One shaft drives all the legs of a walking machine, at 50 rpm in either direction. It passes 22 N m, with peaks of 30, from a gear to two cams. The linkage can press sideways on either cam with 2.7 kN, 18 mm from the middle between them.

Measured from the middle between the cams, this stack sits on it, all with a 20 mm bore: a ball bearing from −56.5 to −44.5, the cams from −44.5 to 0 and from 0 to 44.5, a second bearing to 56.5, a spacer to 60 and the gear's hub to 85. An end washer with a 5.5 mm hole lies at each end, and the whole stack must be clamped tight between the two.

Cams and gear have keyways for 6 × 6 mm keys to DIN 6885. The left cam (negative side) has its keyway opposite the other two. Two shafts a year.

The stack has one bore throughout, so the shaft is a plain bar without shoulders, and the end washers do the clamping. For that the shaft must be shorter than the stack: it runs from −56.2 to 84.7, 0.3 short at each end. An M5 thread 15 mm deep in each end takes the washer's screw.

The diameter is 20.01, a light press in the bearings' inner rings.

Three keyways, 6 wide and 3.5 deep, are milled after turning. They are 32 mm long at −26 and 26 for the cams, and 22 long at 72.5 for the gear. The one at −26 lies on the opposite side. The gear's key carries the whole torque: 30 N m at a radius of 10 mm is 3 kN, on 16 × 2.5 mm of flank, or 75 MPa.

In the core under the keyways, torsion makes about 35 MPa and the sideways push about 135. I take quenched and tempered 42CrMo4 for the keyways' flanks, which are loaded both ways.

The model, in CadQuery:

```python
"""Camshaft. A little shorter than its stack of bearings, cams and gear, which the end washers clamp."""

from math import radians, tan
import cadquery as cq

LIGHT_PRESS = 0.01
CAMSHAFT_D = 20
KEY = 6
KEY_DEPTH = 3.5
CAM_LENGTH, MAIN_BEARING = 44.5, (20, 42, 12)
BEARING_Y = CAM_LENGTH + MAIN_BEARING[2]  # outer face of the main bearings
SPUR_Y = 60
GEAR_HUB_W = 25
CAM_KEYS = ((-26, 32), (26, 32), (SPUR_Y + GEAR_HUB_W / 2, 22))  # middle, length; the left cam's key lies opposite the others
PITCH = {5: 0.8}


def tapped(d, depth):
    """A blind tapped hole's cutter, from the origin up along z."""
    core = (d - PITCH[d]) / 2
    bottom = depth + 2 * PITCH[d]
    return (
        cq.Workplane("XZ")
        .polyline([
            (0, 0),
            (d / 2, 0),
            (d / 2, depth),
            (core, depth),
            (core, bottom),
            (0, bottom + core / tan(radians(59))),
        ])
        .close()
        .revolve(360, (0, 0, 0), (0, 1, 0))
    )


def key_side(middle):
    return 1 if middle > 0 else -1


start, end = 0.3 - BEARING_Y, SPUR_Y + GEAR_HUB_W - 0.3
part = (
    cq.Workplane("XY", origin=(0, 0, start))
    .circle((CAMSHAFT_D + LIGHT_PRESS) / 2)
    .extrude(end - start)
    .faces("<Z or >Z")
    .edges()
    .chamfer(0.5)
)
for middle, length in CAM_KEYS:
    plane = cq.Plane(
        origin=(key_side(middle) * CAMSHAFT_D / 2, 0, middle),
        xDir=(0, 0, 1),
        normal=(1, 0, 0),
    )
    part = part.cut(cq.Workplane(plane).slot2D(length, KEY).extrude(KEY_DEPTH, both=True))

hole = tapped(5, 15)
result = (
    part
    .cut(hole.translate((0, 0, start)))
    .cut(hole.rotate((0, 0, 0), (1, 0, 0), 180).translate((0, 0, end)))
)
```
